This is the cover for the hub of a six-rotor aircraft that works in rain, sun and smoke. Measure from the hub's centre at the height of the arms' axes, nose to -y.

Six arms, 62 mm wide and 40 high, leave every 60° from +x. A rubber collar of 70 x 48 on each, from radius 183 to 187, hides the edge of your opening. The lower hub plate's edge should be covered too, down to its underside at -22; a separate shell covers the underside itself. Four lugs tapped M3 hold the cover. Their faces are centred at (±132, ±106.5, -15), point 17.5° off the x axis and lean in by 3°.

Inside stand a satellite receiver, 44 across at y = -92 with its top at +78, and a radio, 62 wide from y = 92 to 144 with its top at +44. The receiver needs to see the sky through the cover. The cover must lift straight off. We build 200 a year.

A light shell with no load but airflow, at 200 a year, suits vacuum forming over one tool. ASA stands sun and rain, and lets the satellite signal through. The wall is 1.5 mm.

The skirt leans in by 3°, which matches the lugs and frees the part from its tool. The rim is about 366 x 353 mm and ends at -23, just below the lower plate. Six openings are routed from the rim up to +21, so the cover lifts off over the arms. They are 63 to 68 mm wide, which clears the 62 mm arm and stays under the 70 mm collar. In height they clear the arm, whose top is at +20, by 1 mm. Openings that ended at +20 would leave no gap, and the screw holes give only 0.2 mm of play for trimming error and paint. The collar reaches +24 and still hides the edge.

A raised nose, with its crest at 118, clears the receiver by about 30 mm. A second, lower ridge runs over the radio at the tail. Four 3.4 mm holes, square to the skirt, take the M3 screws.

The model, in CadQuery:

```python
"""Canopy."""

from math import atan2, cos, radians, sin, tan
import cadquery as cq

ARM_ANGLES = range(0, 360, 60)
CLEAR = {2.5: 2.9, 3: 3.4, 4: 4.5, 5: 5.5}
ROOT_H = 40
PORT_R, PORT_HALF, WAIST = 183, 36.5, (144, 74)
SKIRT_Z, CANOPY_WALL, NOTCH_R, NOTCH_D, NOTCH_TRAVEL = -23, 1.5, 198, 63, 12.5
NOTCH_GAP = 1  # over the arm, for trimming error and paint
CANOPY_DRAFT = 3
DOME_END = 180
DOME_CREASES = [(60, 90, 44, -58), (100, 66, 34, -60), (132, 60, 68, -112), (149, 47, 84, -132), (200, 22, 60, -118)]  # x and z amidships, and their change towards the ends
NOSE = [(-188, 12), (-135, 100), (-78, 118), (46, 83), (46, 12)]
CHEEK = [(-172, 26), (-131, 88), (-77, 106), (8, 82), (8, 26)]
NOSE_HALF, NOSE_FLARE, NOSE_LEAN, CHEEK_PROUD = 52, 5.6, 8, 4
TAIL = [(58, 78), (68, 86), (104, 76), (150, 48), (150, 30), (58, 30)]
TAIL_HALF, TAIL_FLARE, TAIL_LEAN = 36, 20, 30
LUG_Z = -15
UP = (0, 0, 1)


def turned(point, angle):
    (x, y), a = point, radians(angle)
    return x * cos(a) - y * sin(a), x * sin(a) + y * cos(a)


def beside(path, away, closed=False):
    """The corners of a path that runs so far to the left of this one."""
    points, out = [cq.Vector(*p) for p in path], []
    for k, p in enumerate(points):
        ways = []
        if k or closed:
            ways.append((p - points[k - 1]).normalized())
        if closed or k + 1 < len(points):
            ways.append((points[(k + 1) % len(points)] - p).normalized())
        mitre = (ways[0] + ways[-1]) * (1 / (1 + ways[0].dot(ways[-1])))
        out.append((p.x - away * mitre.y, p.y + away * mitre.x))
    return out


def hub_plan(inset=0):
    """The corners of the canopy's rim, anticlockwise: six ports and four waists."""
    corners = [turned((PORT_R, s * PORT_HALF), a) for a in ARM_ANGLES for s in (-1, 1)] + [(sx * WAIST[0], sy * WAIST[1]) for sx in (-1, 1) for sy in (-1, 1)]
    return beside(sorted(corners, key=lambda p: atan2(p[1], p[0])), inset, closed=True)


def hub_outline(z, inset, radius):
    outline = cq.Wire.makePolygon([cq.Vector(x, y, z) for x, y in hub_plan(inset)], close=True)
    return outline.fillet2D(radius, outline.Vertices())


def lug_places():
    """The four canopy lugs: on the rim, in the middle of each flank, with x pointing out."""
    a, b = cq.Vector(*WAIST), cq.Vector(*turned((PORT_R, -PORT_HALF), 60))
    middle, way = (a + b) * 0.5, (b - a).normalized()
    return [
        cq.Location(cq.Plane((sx * middle.x, sy * middle.y, -ROOT_H / 2), (sx * way.y, -sy * way.x, 0), UP))
        for sx in (1, -1)
        for sy in (1, -1)
    ]


def canopy_screw():
    """On the skirt's outside, in a lug's coordinates."""
    draft = radians(CANOPY_DRAFT)
    return cq.Location(
        cq.Plane(
            origin=(-(LUG_Z - SKIRT_Z) * tan(draft), 0, LUG_Z + ROOT_H / 2),
            xDir=(0, 1, 0),
            normal=(cos(draft), 0, sin(draft)),
        )
    )


def ridge(profile, half, flare, lean, inset, edge):
    """A raised feature of the canopy: its side view, between flanks that lean in and flare to the rear."""
    body = cq.Workplane("YZ").polyline(beside(profile, -inset, closed=True)).close().extrude(PORT_R, both=True)
    for s in (1, -1):
        normal = cq.Vector(s, -tan(radians(flare)), tan(radians(lean))).normalized()
        flank = cq.Plane(origin=cq.Vector(s * half, 0, profile[0][1]) - normal * inset, normal=normal)
        body = body.cut(cq.Workplane(flank).rect(1500, 1500).extrude(600))
    if edge:
        body = body.edges("not <Z").fillet(edge - inset)
    return body.val()


def canopy_body(inset=0, below=0):
    """The canopy as a solid, or with an inset the room inside it; z = 0 on the arms' axes."""
    draft = radians(CANOPY_DRAFT)
    sections = []
    for end in (-1, 0, 1):
        crest = [(x + abs(end) * dx, z + abs(end) * dz) for x, z, dx, dz in DOME_CREASES]
        corners = beside([*crest[::-1], *((-x, z) for x, z in crest)], inset * (1 + 0.2 * abs(end)))
        corners += [(-crest[-1][0], -160), (crest[-1][0], -160)]
        sections.append(cq.Wire.makePolygon([cq.Vector(x, -end * DOME_END, z) for x, z in corners], close=True))
    dome = cq.Solid.makeLoft(sections)
    top = dome.fuse(
        ridge(NOSE, NOSE_HALF, NOSE_FLARE, NOSE_LEAN, inset, 5),
        ridge(CHEEK, NOSE_HALF + CHEEK_PROUD + 3, NOSE_FLARE, NOSE_LEAN + 4, inset, 4),
        ridge(TAIL, TAIL_HALF - TAIL[0][0] * tan(radians(TAIL_FLARE)), TAIL_FLARE, TAIL_LEAN, inset, 0),
    )
    hub = cq.Solid.makeLoft(
        [hub_outline(z, inset / cos(draft) + (z - SKIRT_Z) * tan(draft), 6 - inset) for z in (SKIRT_Z - below, 125)],
        True,
    )
    return cq.Workplane(obj=hub).intersect(cq.Workplane(obj=top))


canopy = canopy_body().cut(canopy_body(CANOPY_WALL, 5))

# the arm ports; the collars cover their edges
canopy = canopy.cut(
    cq.Workplane("XY", origin=(0, 0, ROOT_H / 2 + NOTCH_GAP))
    .polarArray(NOTCH_R, 0, 360, len(ARM_ANGLES))
    .slot2D(NOTCH_TRAVEL + NOTCH_D, NOTCH_D, 90)
    .extrude(-60)
)

for lug in lug_places():
    canopy = canopy.cut(
        cq.Workplane(cq.Plane(lug * canopy_screw()))
        .workplane(offset=1)
        .circle(CLEAR[3] / 2)
        .extrude(-(CANOPY_WALL + 2))
    )

result = canopy
```
